This piece joins a gearbox to its motor and keeps the two in line; the gears allow 0.058 mm off centre. z = 0 is the front of the motor's plate.

From the plate stands a spigot 31.98 mm across and 7 mm high, with an M3 thread toward each of the motor's four sides at z = 4, pointing outward. Four screw heads, 5.5 mm across on 7 mm washers, stand 3.5 mm high on a 31 mm square.

The gearbox's ring gear starts at z = 7.5. It is 42 mm outside, with a seat 35.5 mm across and 5.1 mm deep, and four M3 cone-point screws (90°) come inward through it at z = 10.1, one from each of the same four sides, reaching a radius of 16.7 mm. A loose washer, 31 mm outside and 12.6 mm inside, must rest at z = 12.5. A 7.5 mm pinion sleeve passes through the centre.

Torque is 0.375 N m at most. Stay within 43 mm square. 20,000 a year.

The torque is small: 375 / (16 × 4) = 6 N on each radial screw. What matters is centring, so the body can be die-cast A380 with only its two seats turned.

The rear recess is 32 mm across and 7.2 mm deep, so the plate's face seats before the spigot bottoms. The front spigot is 35.48 mm across and 5 mm long. It fits the ring with 0.02 mm of play, and its end carries the washer at z = 12.5. A drafted 26 mm hole clears the pinion.

The body is 42.3 mm square, with four pockets 7.6 mm across and 5.5 mm deep over the screw heads. Countersunk 3.4 mm holes in the four sides lead screws into the plate's threads, with no head standing out.

Four conical seats in the spigot take the ring's screws. They lie at z = 10.05, 0.05 mm nearer the shoulder than the screws, so that tightening pulls the ring against it. The outside is painted black.

The model, in CadQuery:

```python
"""Adapter."""

from math import radians, tan
import cadquery as cq

SLIP = 0.02  # spigots, H7/h6
DRAFT, CORE_DRAFT, CAST_R = 1, 2, 0.6  # die castings: draft outside and inside, and inside corners
DRILL_POINT = 118
EDGE = 0.3
M3_CLEAR = 3.4
CROSS_SINK = 6.3
FRAME, FRAME_CORNER, FRAME_R = 42.3, 3.8, 1.5
BOLT_SQUARE = 31
PLATE_SPIGOT_D = 32
ADAPTER_T, ADAPTER_HOLE, ADAPTER_RECESS = 7.5, 26, 7.2  # hole and recess
HEAD_POCKET_D = 7.6
HEAD_POCKET_DEPTH = 5.5
CROSS_Z = 4
RING_D = 42
SPIGOT_D = 35.5
SPIGOT_L = 5
SET_Z = 2.6
SET_SUNK = 0.3
SET_L, SET_POINT, SET_PILOT, SET_PILOT_DEPTH = 4, 0.75, 1, 1.2  # ISO 4027 cone points, and the pilots of their seats
SET_DRAW = 0.05  # the seats lie nearer the shoulder than the screws, which so draw the joint shut
SET_SEAT_D = SET_POINT + 2 * (SET_L + SET_SUNK) - (RING_D - SPIGOT_D)  # the cone where it meets the spigot


def radial(r, z, profile):
    """Four turned cutters round the axis, from (radius, depth) points, each pointing inward."""
    cutter = (
        cq.Workplane("XY", origin=(0, -r, z))
        .polyline(profile)
        .close()
        .revolve(360, (0, 0), (0, 1))
    )
    return [cutter.rotate((0, 0, 0), (0, 0, 1), a) for a in range(0, 360, 90)]


def square(width, corner, r):
    return (
        cq.Sketch()
        .rect(width, width)
        .vertices()
        .chamfer(corner)
        .reset()
        .vertices()
        .fillet(r)
        .reset()
    )


def adapter_body():
    top = ADAPTER_T + SPIGOT_L
    spigot = cq.Workplane("XY").circle((SPIGOT_D - SLIP) / 2).extrude(top)
    recess = cq.Workplane("XY").circle(PLATE_SPIGOT_D / 2).extrude(ADAPTER_RECESS)
    hole = (
        cq.Workplane("XY", origin=(0, 0, ADAPTER_RECESS))
        .circle(ADAPTER_HOLE / 2)
        .extrude(top - ADAPTER_RECESS, taper=CORE_DRAFT)
    )
    pockets = (  # room for the heads of the plate's screws
        cq.Workplane("XY")
        .rarray(BOLT_SQUARE, BOLT_SQUARE, 2, 2)
        .circle(HEAD_POCKET_D / 2)
        .extrude(HEAD_POCKET_DEPTH, taper=CORE_DRAFT)
        .faces(">Z")
        .edges()
        .fillet(CAST_R)
    )
    return (
        cq.Workplane("XY")
        .placeSketch(square(FRAME, FRAME_CORNER, FRAME_R))
        .extrude(ADAPTER_T, taper=DRAFT)
        .union(spigot)
        .faces(">Z")
        .edges()
        .chamfer(EDGE)
        .cut(recess)
        .faces("<Z")
        .edges(cq.selectors.RadiusNthSelector(-1))
        .chamfer(EDGE)
        .cut(hole)
        .cut(pockets)
    )


def cross_screw_hole():
    """A countersunk hole through the wall."""
    depth = (FRAME - PLATE_SPIGOT_D) / 2 + 1
    return [
        (0, 0),
        (CROSS_SINK / 2, 0),
        (M3_CLEAR / 2, (CROSS_SINK - M3_CLEAR) / 2),
        (M3_CLEAR / 2, depth),
        (0, depth),
    ]


def set_screw_seat():
    """A 90 degree cone with its pilot and the drill's point."""
    return [
        (0, 0),
        (SET_SEAT_D / 2, 0),
        (SET_PILOT / 2, (SET_SEAT_D - SET_PILOT) / 2),
        (SET_PILOT / 2, SET_PILOT_DEPTH),
        (0, SET_PILOT_DEPTH + SET_PILOT / 2 / tan(radians(DRILL_POINT / 2))),
    ]


result = adapter_body()
for cutter in radial(FRAME / 2, CROSS_Z, cross_screw_hole()):
    result = result.cut(cutter)
for cutter in radial(SPIGOT_D / 2, ADAPTER_T + SET_Z - SET_DRAW, set_screw_seat()):
    result = result.cut(cutter)
```
